At each front corner of a 10.9 kg rack-mounted box, a bracket must tie the front panel to the side wall, because the panel alone is screwed to the rack; that makes 400 a year. Taking the corner between the panel's back and the wall's inner face as datum, at mid-height, the panel has M4 weld studs with 5.5 mm collars 12 mm from the wall and 54 mm above and below, and M5 handle screws pass through it 16 mm from the wall and 40 mm above and below; the wall is screwed on from outside, 20 mm behind the panel, at mid-height and 50 mm above and below. The box's weight, taken 210 mm behind the panel, puts about 11 N m on each bracket, and there is room for 31 mm along the panel, up to the floor's lip, and for 136 mm in height between the wall's flanges, which have 2 mm inside bends.

A plain angle joins the two faces: 30 mm along the panel, 28 mm along the wall and 128 mm high. That height clears the bends of the wall's flanges by 2 mm at each end. It is laser cut and folded from 2 mm aluminium.

The height lets the studs sit 108 mm apart, so the moment pulls on the upper one with 11 / 0.108 = about 100 N.

The stud holes are 6.5 mm. They pass over the 5.5 mm weld collars, so the bracket lies flat on the panel, and leave play to bring its other leg against the wall.

The handle screws go through the bracket as well, so a pull on the handle reaches the case directly. Three M3 clinch nuts take the wall's screws, so no loose nut has to be held behind the panel. The holes are symmetrical about mid-height, so one piece fits both corners.

The model, in OpenSCAD:

```openscad
// Panel bracket. x = 0 is the outer face of the 2 mm wall, so the datum corner lies at x = T;
// y = 0 is the panel's back, and z = 0 is mid-height.

$fn = 96;

HANDLE_X = 206;
HANDLE_PITCH = 80;
HANDLE_HOLE = 6.5;
STUD_GRID = [420, 108];  // weld studs that hold the panel's brackets
STUD_HOLE = 6.5;
SIDE_SCREW_Y = 20;  // the sides are screwed to these brackets from outside
SIDE_SCREW_Z = [-50, 0, 50];
T = 2;  // sheet, and its inside bend radius
BEND = 2 * T;
BODY_W = 448;
WALL_H = 140;
FLANGE = 20;
INSET = 12;
FRONT_FLANGE = 32;
FLANGE_H = WALL_H - 2 * (BEND + T);
CLINCH_HOLE = 4.2;
eps = 0.01;

function arc(centre, r, from, to) =
    let (n = $fn / 4)
    [for (i = [0 : n])
        let (a = from + (to - from) * i / n)
        centre + r * [cos(a), sin(a)]];

// Sheet folded square, with an inside radius of one thickness.
module folded(width) {
    centre = [T + BEND, BEND];
    end = SIDE_SCREW_Y + FLANGE - INSET;
    linear_extrude(width, center = true)
        polygon(concat(
            [[FRONT_FLANGE, T], [FRONT_FLANGE, 0]],
            arc(centre, BEND, 270, 180),
            [[T, end], [2 * T, end]],
            arc(centre, T, 180, 270)
        ));
}

// Hole through the front flange.
module front_hole(x, z, d) {
    translate([x, -eps, z])
        rotate([-90, 0, 0])
            cylinder(d = d, h = T + 2 * eps);
}

// Hole through the flange along the side.
module side_hole(y, z, d) {
    translate([T - eps, y, z])
        rotate([0, 90, 0])
            cylinder(d = d, h = T + 2 * eps);
}

difference() {
    folded(FLANGE_H);
    for (z = SIDE_SCREW_Z)
        side_hole(SIDE_SCREW_Y, z, CLINCH_HOLE);
    for (s = [-1, 1]) {
        front_hole(BODY_W / 2 - HANDLE_X, s * HANDLE_PITCH / 2, HANDLE_HOLE);
        front_hole((BODY_W - STUD_GRID[0]) / 2, s * STUD_GRID[1] / 2, STUD_HOLE);
    }
}
```
